An able-bodied tester kneels in this piece to walk on our powered right leg: thigh upright, shin pointing back. Two a year, used indoors against clothing.

Datum: centre of the flat 77 mm plate it stands on; x forward, z up. Four M6 threads lie under that plate on a 36 mm square, turned 25 degrees. The thigh is about 160 mm wide at z 215, the ankle about 95 mm at x -295. The knee rests over the datum with 900 N, on a 6 mm foam pad that also covers the screws. The thigh's top pushes 365 N forward and 160 N sideways.

Three webbing straps, 2.5 mm thick, start outside at (x, z) -25, 187; -103, 88; -276, 31, each on two 5 mm posts. They are 38, 38 and 25 mm wide and lean back 90, 30 and 0 degrees. Two M16 cable couplers stand upright 104 mm outward, at x -67 and -39, near z 210. An M3 cable clamp sits on the outer side at x -42, z 54. A stick-on clip, 12 mm square, holds the inertial sensor's lead under the holder at x -68, z 4, 34 mm inward.

The limb has to drop in from above and behind, so the holder is an open trough. Its rims stand 0.96 of the limb's width apart, and the straps close it. A laminate would be lighter, but two a year don't pay for a mould. I print it solid in PETG with the calf upright, so that the layers run round the calf.

The wall follows the load: about 3 mm at the calf's end, 7.5 mm at the thigh's top, where 365 N pushes, and about 12 mm over the plate's centre, under the knee. There it grows into a flat 78 mm boss. The four screw holes are 10.6 mm, for metal sleeves 5 mm long that take the clamping force, because PETG creeps. The rear screw sets that length, as the wall there is just under 12 mm high. On a 9 mm sleeve, the 1.6 mm washer and 3.3 mm button head would reach 13.9 mm above the plate, and a hard head would stand about 2 mm up into the foam under the shin. On 5 mm they end at 9.9 mm, about 2 mm below the foam. The screws are M6 x 16, and reach 9.4 mm below the plate's top, right through the threads.

Each strap gets two 5.6 mm post holes in the outer wall and a slot 4 mm high in the inner one, so it can turn back on itself. The couplers stand on a 6 mm shelf at the thigh's rim, and the cable clamp on a small boss.

CAD program (build123d, mm):

```python
"""Holder. The origin is on the ground, 575 mm below the brief's datum; x is forward, y inward (medial), z up."""

from bisect import bisect
from itertools import accumulate
from math import acos, copysign, cos, degrees, dist, radians, sin, sqrt
from build123d import *

ANKLE_Z, LOWER_SHANK, UPPER_SHANK = 115, 155, 210
CRANK_Z = ANKLE_Z + LOWER_SHANK
KNEE_Z = CRANK_Z + UPPER_SHANK
BRIDGE_TOP = 58
PYRAMID_SQUARE = 36  # four-hole prosthetic adapter: M6 on a 36 mm square
CLIP = (12, 6)
RECEIVER = (6, 19)
ADAPTER_Z = KNEE_Z + BRIDGE_TOP
ANCHOR_Z = ADAPTER_Z + RECEIVER[1]
EAR_ANGLE = 205
ANCHOR_TOP = 14
SPREADER_T = 4
SEAT_D, SEAT_T, SEAT_SLEEVE, SEAT_WASHER = 78, 5, 10, (6.4, 18, 1.6)  # the holder's boss on the spreader; 5 mm under the washers keep the rear screw's head below the foam
HOLDER_WALL, HOLDER_WRAP = 3, 130  # wall at the calf's end; angle of the rims
HOLDER_THIGH = (4.5, 0.42)  # what the wall gains at the thigh, and how far along the holder half of that is left
HOLDER_KNEE = (12, 0.43, 0.11, 45)  # what it gains under the knee, and the middle
HOLDER = [(98, 790, -102, 790, 88), (96, 735, -105, 752, 86), (91, 680, -106, 730, 82), (82, 632, -106, 719, 77), (57, 593, -107, 712, 72), (12, 574, -109, 709, 69),
          (-42, 571, -116, 709, 68), (-104, 568, -132, 712, 68), (-170, 564, -172, 712, 67), (-232, 562, -228, 696, 62), (-270, 557, -272, 672, 55), (-297, 550, -297, 652, 51)]
STRAPS = {"thigh": (-25, 762, 90, 38, 82), "calf": (-103, 663, 30, 38, 60), "ankle": (-276, 606, 0, 25, 66)}
WEBBING_T = 2.5
SLOT_PLAY = 0.75
STRAP_POST, POST_HEAD, POST_GRIP, POST_RISE = 5, (10, 1.2), (2.8, 1), 10  # the grip is on the wall and on the squeezed webbing
SHELF, SHELF_T, SHELF_R = [(8, -83), (-26, -117), (-81, -117), (-81, -92), (-62, -83)], 6, 8  # for the tether's couplers
COUPLERS_AT = [(-67, -104), (-39, -104)]
COUPLER_THREAD = 16
LEAD_CLAMP_AT = (0.425, 80)
LEAD_CLAMP_BOSS = (10, 1, 3)
LEAD_LEAN = 0.15
BELLY_CLIP, CLIP_LAND = (0.53, -30), 0.3  # holds the inertial sensor's lead under the holder, on a flat
THREADS = {2.5: (0.45, 2.9, 4.5, 2), 3: (0.5, 3.4, 5.5, 2.5), 4: (0.7, 4.5, 7, 3), 5: (0.8, 5.5, 8.5, 4), 6: (1, 6.6, 10, 5), 8: (1.25, 9, 13, 6), 12: (1, 13, 18, 10)}
UP, DOWN = (Align.CENTER, Align.CENTER, Align.MIN), (Align.CENTER, Align.CENTER, Align.MAX)


def turned(x, y, angle):
    a = radians(angle)
    return x * cos(a) - y * sin(a), x * sin(a) + y * cos(a)


def corners(size, z, y=0):
    return [(i * size[0] / 2, y + j * size[1] / 2, z) for i, j in ((1, 1), (-1, 1), (-1, -1), (1, -1))]


def between(rows, s):
    """The row at s (0 to 1) on curves that pass through the given rows and never overshoot them."""
    steps = [dist(a, b) for a, b in zip(rows, rows[1:])]
    rates = [[(v - u) / h for u, v in zip(a, b)] for a, b, h in zip(rows, rows[1:], steps)]
    slopes = [rates[0], *([2 * p * q / (p + q) if p * q > 0 else 0 for p, q in zip(a, b)] for a, b in zip(rates, rates[1:])), rates[-1]]
    run = [0, *accumulate(steps)]
    k = min(bisect(run, s * run[-1]) - 1, len(steps) - 1)
    t, h = (s * run[-1] - run[k]) / steps[k], steps[k]
    return [(1 + 2 * t) * (1 - t) ** 2 * a + t * (1 - t) ** 2 * h * p + t * t * (3 - 2 * t) * b + t * t * (t - 1) * h * q for a, b, p, q in zip(rows[k], rows[k + 1], slopes[k], slopes[k + 1])]


def crossing(f, low, high):
    """Where f changes its sign."""
    side = f(low) > 0
    while high - low > 1e-5:
        middle = (low + high) / 2
        low, high = (middle, high) if (f(middle) > 0) == side else (low, middle)
    return low


CLEAR = {d: row[1] for d, row in THREADS.items()}


def on_holder(s, angle, off=0):
    """A point at s along the holder and at an angle round it from its closed side (positive is lateral), off its skin.

    Past 90 degrees the walls run on almost straight, so the rims stand 0.96 of the limb's width apart and it drops in."""
    ox, oz, ix, iz, half = between(HOLDER, s)
    reach, t = Vector(ox - ix, 0, oz - iz) / 2, radians(angle)
    side = sin(t) if cos(t) > 0 else copysign(sqrt(1 - cos(t) ** 6), sin(t))
    return Vector(ox + ix, 0, oz + iz) / 2 + reach.normalized() * (reach.length + off) * cos(t) - Vector(0, (half + off) * side, 0)


def holder_section(s, first, last, outer, inner=None):
    """A band round the holder between two angles and two faces, each given by how far it is off the skin; without inner, the whole room that the arc closes."""
    angles = [first + (last - first) * k / 24 for k in range(25)]
    arc = lambda face: Edge.make_spline([on_holder(s, a, face(s, a) if callable(face) else face) for a in angles], parameters=list(range(len(angles))))
    skin = arc(outer)
    if inner is None:
        return Face(Wire([skin, Edge.make_line(skin @ 1, skin @ 0)]))
    lining = arc(inner)
    return Face(Wire([skin, Edge.make_line(skin @ 1, lining @ 1), lining, Edge.make_line(lining @ 0, skin @ 0)]))


def holder_inside(s, angle):
    (thigh, fade), (knee, middle, half, wrap) = HOLDER_THIGH, HOLDER_KNEE
    return -HOLDER_WALL - thigh / (1 + (s / fade) ** 4) - knee / (1 + ((s - middle) / half) ** 4) / (1 + (angle / wrap) ** 4)


def holder_room(off):
    return Solid.make_loft([holder_section(k / 24, -HOLDER_WRAP, HOLDER_WRAP, off).outer_wire() for k in range(25)])


def holder_seat(s, angle, off=0):
    """A plane on the holder's skin, x along the leg."""
    here = on_holder(s, angle, off)
    along, around = on_holder(s + 0.005, angle, off) - here, on_holder(s, angle + 0.5, off) - here
    normal = along.cross(around).normalized()
    return Plane(here, x_dir=along, z_dir=normal * (1 if normal.dot(on_holder(s, angle, off + 1) - here) > 0 else -1))


def strap_spot(which, across, up):
    """How far along and round the holder a place on a strap's lateral side lies; across runs from -1 to 1."""
    x, z, lean, width, _ = STRAPS[which]
    spot = Vector(x, z) + Vector(turned(across * width / 2, up, lean))

    def section(s):
        ox, oz, ix, iz, _ = between(HOLDER, s)
        return Vector(ox - ix, oz - iz) / 2, spot - Vector(ox + ix, oz + iz) / 2

    s = crossing(lambda s: Vector.cross(*section(s)).Z, 0, 1)
    reach, off = section(s)
    return s, degrees(acos(max(reach.dot(off) / reach.length**2, -1)))


def strap_slot(which):
    """In the medial wall, opposite the root"""
    x, z, lean, width, _ = STRAPS[which]
    with BuildSketch(Plane.XZ) as outline:
        with Locations(Pos(x, z) * Rot(0, 0, lean) * Pos(0, WEBBING_T / 2)):
            RectangleRounded(width + 2 * SLOT_PLAY, WEBBING_T + 2 * SLOT_PLAY, SLOT_PLAY)
    return outline.sketch


ANCHOR = Pos(0, 0, ANCHOR_Z) * Rot(0, 0, EAR_ANGLE)
SPREADER = ANCHOR * Pos(0, 0, ANCHOR_TOP)
HOLDER_SEAT = SPREADER * Pos(0, 0, SPREADER_T)
SEAT_SCREWS = [HOLDER_SEAT * Pos(p) for p in corners((PYRAMID_SQUARE,) * 2, 0)]
STRAP_POSTS = {which: [holder_seat(*strap_spot(which, across, POST_RISE)).location for across in (-0.5, 0.5)] for which in STRAPS}
SHELF_Z = HOLDER[0][1] - SHELF_T
HOLDER_CLIP = holder_seat(*BELLY_CLIP, CLIP_LAND).location * Rot(0, 0, 90)
CLAMP_SEAT = holder_seat(*LEAD_CLAMP_AT)
HOLDER_CLAMP = Plane(CLAMP_SEAT.origin, x_dir=Vector(-LEAD_LEAN, 0, 1).cross(CLAMP_SEAT.z_dir), z_dir=CLAMP_SEAT.z_dir).location

with BuildPart() as boss:
    with Locations(HOLDER_SEAT):
        Cylinder(SEAT_D / 2, SEAT_D / 2, align=UP)
    add(holder_room(-HOLDER_WALL), mode=Mode.SUBTRACT)
with BuildPart() as part:
    loft([holder_section(k / 24, -HOLDER_WRAP, HOLDER_WRAP, 0, holder_inside) for k in range(25)])
    add(boss.part)
    with Locations(HOLDER_SEAT):
        Cylinder(SEAT_D / 2, SEAT_T, align=DOWN, mode=Mode.SUBTRACT)
    with Locations(*[at * Pos(0, 0, SEAT_T) for at in SEAT_SCREWS]):
        Cylinder(SEAT_SLEEVE / 2 + 0.3, 2 * SEAT_T + 2, mode=Mode.SUBTRACT)
        Cylinder(SEAT_WASHER[1] / 2 + 0.5, SEAT_D / 2, align=UP, mode=Mode.SUBTRACT)
    with Locations(*[at * Pos(0, 0, -POST_GRIP[0]) for posts in STRAP_POSTS.values() for at in posts]):
        Cylinder(STRAP_POST / 2 + 0.3, 4 * POST_GRIP[0], mode=Mode.SUBTRACT)
        Cylinder(POST_HEAD[0] / 2 + 0.5, 3 * POST_GRIP[0], align=DOWN, mode=Mode.SUBTRACT)
    for which in STRAPS:
        extrude(strap_slot(which), amount=100, dir=(0, 1, 0), mode=Mode.SUBTRACT)
    with BuildSketch(Plane.XY.offset(SHELF_Z)) as shelf:
        Polygon(*SHELF[::-1], align=None)
        fillet(shelf.vertices().group_by(Axis.Y)[0], SHELF_R)
        with Locations(*COUPLERS_AT):
            Circle(COUPLER_THREAD / 2 + 0.2, mode=Mode.SUBTRACT)
    extrude(amount=SHELF_T)
    with Locations(HOLDER_CLIP):
        Box(CLIP[0] + 1, CLIP[0] + 1, HOLDER_WALL, align=DOWN)
    d, high, wall = LEAD_CLAMP_BOSS
    with Locations(HOLDER_CLAMP):
        Cylinder(d / 2, 2 * high)
        Cylinder(CLEAR[3] / 2, d, mode=Mode.SUBTRACT)
    with BuildSketch(Plane(HOLDER_CLAMP).offset(-wall)):
        RegularPolygon(2.9, 6, major_radius=False)
    extrude(amount=-d, mode=Mode.SUBTRACT)

result = part.part
```
